- Links the right hip drive of a walking exoskeleton to its thigh tube. Datum: hip axis; heights are measured down the thigh.
- Above: a tongue 20 mm fore and aft and 26 across, ending at 93. A 10 mm fore-and-aft hinge pin crosses it at 64. The leg swings outward from 0 to 60° and must stop at both ends.
- An M12 plunger with an 8 mm pin locks the swing from the front, at 85.
- Below: a 25 mm tube, its top at 103, turns in two bushes of 28 mm outside diameter, 15 long. An 8 mm pin locks it crosswise at 124.
- A collar on the tube starts at 147. Its curved slot, 23 mm ahead of the tube's axis, needs a fixed M5 stop screw.
- A cable clip screws to the outside with M4.
- With the thigh 10° back, the hip housing's corner comes to 42 behind and 49 down. Keep 25 mm for a finger.
- Loads: 119 N m fore and aft; 153 N m pressing the leg inward.
- 100 a year, indoors.

One wall can stop the swing both ways. The slot for the tongue is open toward the wearer and shut outside by a 4 mm wall. At 0° the tongue's flat side rests on that wall. The wall's top is cut at 71.5 mm, 13 x tan 30° below the hinge, so the same side meets its edge at 60°.

The inward moment decides the material. At about 15 mm below the hinge it presses on the wall with 10 kN. As a strip held by both cheeks the wall sees roughly 420 MPa, which 7075-T6 bears with little reserve and a softer grade would not.

The lower block is 34 x 39 mm round a 28 mm bore. The 119 N m gives only about 18 MPa there. A small nose in front carries the stop screw.

The rear face lies just 18 mm behind the axis and its top edge is bevelled by 5 x 7.5, which leaves 26 mm to the housing.

It is milled from a block on five sides, with cutter run-outs beside the stop edge, then hard anodised.

The model, in OpenSCAD:

```openscad
// Thigh fork right.

$fn = 96;
eps = 0.01;

SWING_RANGE = [0, 60];
LEAD_IN = 0.4;
LOCK_HOLE = 8.1;
HINGE_HOLE = 9.95;
SWING_Z = -64;
SWING_LOCK_Z = -85;
PLUNGER_THREAD = 12;
TONGUE_X = 10;
TONGUE_Y = 13;
FORK_X = 21;
FORK_Y = 17;
FORK_FLOOR = -98;
FORK_END = -147;
// cut back to keep a finger's gap to the hip's shells in walking
FORK_BACK = -18;
FORK_TOP = SWING_Z + 13;
FORK_BEVEL = [5, 7.5];
ROTATION_LOCK_Z = -124;
TUBE_D = 25;
TUBE_TOP = -103;
COLLAR_STOP_X = 23;
FORK_CLIP = [14, -104];  // the screw of the leg cable's clip

wall_top = SWING_Z - TONGUE_Y * tan(SWING_RANGE[1] / 2);
slot_x = TONGUE_X + 0.1;
cutter_r = 3.2;

function unit(v) = v / norm(v);

// The points that round a convex corner between its neighbours.
function rounded(before, corner, after) =
    let (
        here = [corner[0], corner[1]],
        back = unit([before[0], before[1]] - here),
        on = unit([after[0], after[1]] - here),
        half = acos(back * on) / 2,
        centre = here + unit(back + on) * corner[2] / sin(half),
        start = atan2(back[0], -back[1]),
        turn = 180 - 2 * half,
        n = ceil($fn * turn / 360)
    )
    [for (i = [0:n]) centre + corner[2] * [cos(start + turn * i / n), sin(start + turn * i / n)]];

// A convex outline through corners [u, v] or [u, v, radius], counterclockwise.
module outline(corners) {
    n = len(corners);
    polygon([
        for (i = [0:n - 1])
            each len(corners[i]) == 2
                ? [corners[i]]
                : rounded(corners[(i + n - 1) % n], corners[i], corners[(i + 1) % n])
    ]);
}

// An outline from the corners on one side of u = 0.
module upright(half) {
    outline(concat(half, [
        for (i = [len(half) - 1:-1:0])
            let (c = half[i])
            len(c) == 2 ? [-c[0], c[1]] : [-c[0], c[1], c[2]]
    ]));
}

// Extrude a profile from a to b along an axis.
module along_x(a, b) {
    translate([a, 0, 0]) rotate([90, 0, 90]) linear_extrude(b - a) children();
}

module along_y(a, b) {
    translate([0, b, 0]) rotate([90, 0, 0]) linear_extrude(b - a) children();
}

// A hole down from z = 0; steps are [diameter, depth] down the hole.
module hole(steps) {
    rotate_extrude()
        polygon(concat(
            [[0, -steps[len(steps) - 1][1]], [0, eps], [steps[0][0] / 2, eps]],
            [for (s = steps) [s[0] / 2, -s[1]]]
        ));
}

module drilled(d, depth) {
    hole([[d, 0], [d, depth]]);
}

module reamed(d, depth) {
    hole([[d + 2 * LEAD_IN, 0], [d, LEAD_IN], [d, depth]]);
}

// A blind thread, its core hole three pitches deeper.
module tapped(m, pitch, depth) {
    hole([[m, 0], [m, depth], [m - pitch, depth], [m - pitch, depth + 3 * pitch]]);
}

// Swings out on the hip pulley's tongue; its outer wall is the stop both ways. The thigh tube turns in its bore.
module thigh_fork_right() {
    difference() {
        union() {
            along_x(FORK_BACK, FORK_X)
                upright([[FORK_Y, FORK_END], [FORK_Y, wall_top, 6], [12, FORK_TOP, 11]]);
            along_y(-8, 8)
                outline([
                    [0, FORK_END],
                    [COLLAR_STOP_X + 6, FORK_END],
                    [COLLAR_STOP_X + 6, FORK_END + 18, 4],
                    [0, FORK_END + 18]
                ]);
        }

        // bevel at the top of the back
        along_y(-FORK_Y - 1, FORK_Y + 1)
            translate([FORK_BACK, FORK_TOP])
                polygon([
                    [-FORK_BEVEL[0], -2 * FORK_BEVEL[1]],
                    [2 * FORK_BEVEL[0], FORK_BEVEL[1]],
                    [-FORK_BEVEL[0], FORK_BEVEL[1]]
                ]);

        // room for the tongue
        along_y(-TONGUE_Y, FORK_Y + 1)
            upright([[slot_x, FORK_FLOOR, 4.5], [slot_x, 0]]);
        along_y(-FORK_Y - 1, 0) {
            translate([-slot_x, wall_top]) square([2 * slot_x, -wall_top]);
            // the cutter runs out beside the stop
            for (s = [-1, 1])
                translate([s * (slot_x - cutter_r), wall_top]) circle(cutter_r);
        }

        // hinge and swing lock
        translate([FORK_X, 0, SWING_Z]) rotate([0, 90, 0])
            reamed(HINGE_HOLE, 2 * FORK_X);
        translate([FORK_X, 0, SWING_LOCK_Z]) rotate([0, 90, 0])
            drilled(PLUNGER_THREAD, FORK_X);

        // thigh tube's bore and rotation lock
        translate([0, 0, FORK_END]) rotate([180, 0, 0])
            reamed(TUBE_D + 3, TUBE_TOP + 1 - FORK_END);
        translate([0, -FORK_Y, ROTATION_LOCK_Z]) rotate([90, 0, 0])
            reamed(LOCK_HOLE, 2 * FORK_Y + 1);

        // threads for the collar stop and the cable clip
        translate([COLLAR_STOP_X, 0, FORK_END]) rotate([180, 0, 0])
            tapped(5, 0.8, 11);
        translate([FORK_CLIP[0], -FORK_Y, FORK_CLIP[1]]) rotate([90, 0, 0])
            tapped(4, 0.7, 7);
    }
}

thigh_fork_right();
```
